Near the end of its stroke, an air cylinder's piston is slowed by trapped air that escapes through a small hole, and this screw sets how fast. All depths run from the cap's side face. A bore of 8 mm reaches 11.5 mm, an M5 x 0.5 thread follows to 19.5 mm, then a 4.5 mm bore ends at 23.5 mm on the edge of a 2.5 mm outlet. The air comes in through a 2 mm drilling centred 20.5 mm deep. A fixed ring with a 6.5 mm hole, its inner face at 4 mm, limits the outward travel. A fitter turns the screw by hand under up to 12 bar, and nothing may leak outward. With two in each cylinder, 800 are needed a year.

For fine control I use a cone, 25 degrees to the axis, closing on the edge of the 2.5 mm outlet. From shut, the head meets the ring after 1.5 mm, which is three turns of the 0.5 mm pitch. The 1.5 mm tip leaves the outlet after about two turns; from there the 2 mm drilling sets the flow.

The head is 7.9 mm across, so the 6.5 mm ring catches it by 0.7 mm all round. At 12 bar the air pushes it out with 50 mm² x 1.2 MPa = 60 N, which the M5 thread holds easily. A groove in the head takes an O-ring, 5.5 x 1.5 mm, and a 1 mm slot takes the screwdriver through the ring.

Below the thread, a 3 mm stem leaves the air free passage to the cone. Brass turns cleanly and doesn't rust. Cone, thread and groove are cut in one chucking, so they run true.

The part in CadQuery (millimetres):

```python
"""Cushion needle. The head's outer face lies on z = 0, 5.5 mm below the cap's side face when shut; the tip points to -z."""

from math import radians, tan
import cadquery as cq

EDGE = 0.5
GROOVE_DEPTH, GROOVE_WIDTH = 1.2, 2  # groove for an O-ring of 1.5 cord
COLLAR_DEPTH = 4
NEEDLE_BORE = 8
NEEDLE_THREAD = 5
NEEDLE_PITCH = 0.5
SEAT_DEPTH = 23.5
SEAT_D = 2.5
NEEDLE_TURNS = 3
NEEDLE_HEAD_D, NEEDLE_HEAD = 7.9, 5.5
NEEDLE_GROOVE_AT = 3.5
NEEDLE_NECK_D, NEEDLE_NECK, NEEDLE_SHANK = 4.2, 7, 13
NEEDLE_STEM_D, NEEDLE_TIP_D, NEEDLE_TAPER = 3, 1.5, 25
NEEDLE_SLOT = (1, 1.2)  # width and depth
NEEDLE_SEAT = SEAT_DEPTH - COLLAR_DEPTH - NEEDLE_TURNS * NEEDLE_PITCH  # where the cone meets the seat
NEEDLE_CONE = NEEDLE_SEAT - (NEEDLE_STEM_D - SEAT_D) / 2 / tan(radians(NEEDLE_TAPER))
NEEDLE_LENGTH = NEEDLE_SEAT + (SEAT_D - NEEDLE_TIP_D) / 2 / tan(radians(NEEDLE_TAPER))


def turned(*outline):
    """Round piece, from the (diameter, z) corners of its half section."""
    points = [(d / 2, z) for d, z in outline]
    return cq.Workplane("XZ").polyline(points).close().revolve(360, (0, 0), (0, 1))


def ring(inner, outer, z0, z1):
    """Plain ring or groove."""
    return turned((inner, z0), (outer, z0), (outer, z1), (inner, z1))


root = NEEDLE_BORE - 2 * GROOVE_DEPTH
slot_width, slot_depth = NEEDLE_SLOT
slot = cq.Workplane("XY").rect(NEEDLE_BORE, slot_width).extrude(-slot_depth)

needle = (
    turned((0, 0), (NEEDLE_HEAD_D, 0), (NEEDLE_HEAD_D, -NEEDLE_HEAD), (NEEDLE_NECK_D, -NEEDLE_HEAD), (NEEDLE_NECK_D, -NEEDLE_NECK), (NEEDLE_THREAD, -NEEDLE_NECK),
           (NEEDLE_THREAD, EDGE - NEEDLE_SHANK), (NEEDLE_THREAD - 2 * EDGE, -NEEDLE_SHANK), (NEEDLE_STEM_D, -NEEDLE_SHANK), (NEEDLE_STEM_D, -NEEDLE_CONE),
           (NEEDLE_TIP_D, -NEEDLE_LENGTH), (0, -NEEDLE_LENGTH))
    .cut(ring(root, NEEDLE_BORE, -NEEDLE_GROOVE_AT - GROOVE_WIDTH / 2, -NEEDLE_GROOVE_AT + GROOVE_WIDTH / 2))
    .cut(slot)
)

result = needle
```
